Design the shaft that takes drive from a gear inside a pool cleaner out to its rear wheel. Distances run along the shaft from the gear's inboard face.

- Gear: from 0 to 8.5. Its bore is a four-armed cross, arms 2.8 mm wide and 9.8 mm across.
- Bearings, 10 x 19 x 5 mm: from 8.7 to 13.7 and from 83.7 to 88.7. The shaft must keep the outer one from moving outward.
- Between them it runs in a tube at least 15.8 mm inside.
- Wheel: a ring of 68 internal teeth, module 1, its axis 28 mm from the shaft's. The teeth begin at 90.9, and a closed web lies at 98.9. The wheel is pushed on over the shaft's end.
- 176 rpm. Worst case 0.64 N m, if this wheel jams and stalls the drive.
- Always under water, with no grease.

20,000 shafts a year.

A ring of 68 teeth at 28 mm leaves exactly a 12-tooth pinion, so I mould it onto the shaft's end. Glass-filled polypropylene is stiff, takes up almost no water, and is a different plastic from most gears it could meet.

A solid 10 mm bar would cool slowly and warp. The gear's cross bore suits a ribbed section anyway, so the cross runs the whole way, with four thin discs to stiffen the span. Two more discs under each bearing bring it to 10.06 mm, a light press. A 12.8 mm collar stops the outer bearing.

The pinion runs from 89.7 to 97.6 and is chamfered, so the wheel's teeth find it. It is cored to 5.4 mm, which leaves a wall of about 2 mm under the teeth.

At 0.64 N m the ribs see about 15 MPa in torsion. The teeth are the limit: 107 N over 6.7 mm is about 65 MPa, a thin margin that needs a stall test.

CAD program (build123d, mm):

```python
"""Short drive shaft."""

import math
from build123d import *

DRAFT = 0.6
SLOPE = math.tan(math.radians(DRAFT))
PINION = 12
BACKLASH = 0.22
GEAR_X = -40.6
FACE = 7
IDLER_FACE = 15
SPLINE_D, SPLINE_RIB, PINION_FROM, PINION_TO = 10, 2.8, 138.3, 146.2
INNER_BEARING, OUTER_BEARING = 8.7, 132.3  # from the far face of a shaft's gear, and from the robot's middle
SHAFT_BEARING = (10, 19, 5)


def polar(r, degrees, about=(0, 0)):
    return (about[0] + r * math.cos(math.radians(degrees)), about[1] + r * math.sin(math.radians(degrees)))


def level(z):
    return Plane.XY.offset(z)


def outline(points, plane=Plane.XY):
    """A sketch through corners (u, v); an entry [(u, v)] is a point on an arc between its neighbours."""
    edges, count = [], len(points)
    for k, a in enumerate(points):
        if not isinstance(a, list):
            b = points[(k + 1) % count]
            edges.append(Edge.make_three_point_arc(a, b[0], points[(k + 2) % count]) if isinstance(b, list) else Edge.make_line(a, b))
    face = Face(Wire(edges))
    return (face if face.normal_at().Z > 0 else -face).moved(plane.location)


def turned(points, plane=Plane.XY):
    """For revolve: the sketch of a half section (radius, height), and the plane's normal as its axis."""
    return outline(points, Plane.XZ).moved(plane.location), Axis(plane.origin, plane.z_dir)


def spun(points, plane=Plane.XY):
    return Solid.revolve(outline(points, Plane.XZ), 360, Axis.Z).moved(plane.location)


def peg(d, start, end, at=(0, 0), plane=Plane.XY, slope=SLOPE):
    """A round boss or cored hole, d across at start, that narrows by its draft toward end."""
    return spun([(0, start), (d / 2, start), (d / 2 - slope * abs(end - start), end), (0, end)]).moved(plane.location * Pos(*at))


def teeth(count, tip=0.8, root=1.25, thin=BACKLASH / 2, inner=False):
    """Involute teeth of module 1 and 20 degrees, one on +u; for a ring the outline of its gaps."""
    pitch, pressure = count / 2, math.radians(20)
    base = pitch * math.cos(pressure)
    low, high = (pitch - tip, pitch + root) if inner else (pitch - root, pitch + tip)

    def half(r):
        a = math.acos(base / max(r, base))
        return math.degrees((math.pi / 2 + (thin if inner else -thin)) / count + math.tan(pressure) - pressure - math.tan(a) + a)

    start, points = max(low, base), []
    flank = [start, (start + high) / 2, high]
    for k in range(count):
        turn = 360 * k / count
        up, down = ([polar(r, turn + way * half(r)) for r in flank] for way in (-1, 1))
        foot = [[polar(low, turn + way * half(low))] if low < base - 0.05 else [] for way in (-1, 1)]
        points += [*foot[0], up[0], [up[1]], up[2], down[2], [down[1]], down[0], *foot[1]]
    return points


def pinion_teeth(d=0.0):
    return teeth(PINION, 1 + d, 1.25 - d, BACKLASH / 2 - 2 * d)


def tooth_lead(end, way):
    """For revolve: the chamfer that leads a pinion's teeth into their mate."""
    tip = PINION / 2 + 1
    return turned([(tip - 1, end), (tip + 0.3, end), (tip + 0.3, end - way * 1.3)])


def cross(d=0.0):
    """The section of a drive shaft: four ribs within a circle."""
    r, w = SPLINE_D / 2 - 0.1 + d, SPLINE_RIB / 2 + d
    a = math.degrees(math.asin((w - 0.1) / r))
    return [p for k in range(0, 360, 90) for p in (polar(r, k - a), [polar(r, k)], polar(r, k + a), polar(w * math.sqrt(2), k + 45))]


SHORT_FROM = -(GEAR_X - IDLER_FACE + FACE)
start = SHORT_FROM

width, outer, pinion, end = SHAFT_BEARING[2], OUTER_BEARING - start, PINION_FROM - start, PINION_TO - start
collar, count = outer + width, round((outer - INNER_BEARING) / 16)
seats = [bearing + z for bearing in (INNER_BEARING, outer) for z in (1, width - 1)]
stiffeners = [INNER_BEARING + (collar - INNER_BEARING) * k / count for k in range(1, count)]
with BuildPart() as shaft:
    extrude(outline(cross()), collar)
    # Discs: two under each 6800 bearing, and a row between them
    for heights, r in ((seats, SPLINE_D / 2 + 0.03), (stiffeners, SPLINE_D / 2 - 0.05)):
        with Locations(*((0, 0, z) for z in heights)):
            add(spun([(0, -0.95), (r, -0.8), (r, 0.8), (0, 0.95)]))
    revolve(*turned([(0, collar - 0.15), (6.4, collar), (6.4, pinion), (0, pinion)]))
    extrude(outline(pinion_teeth(), level(pinion)), end - pinion)
    revolve(*tooth_lead(end, 1), mode=Mode.SUBTRACT)
    add(peg(5.4, end, pinion + 0.5), mode=Mode.SUBTRACT)

result = shaft.part
```
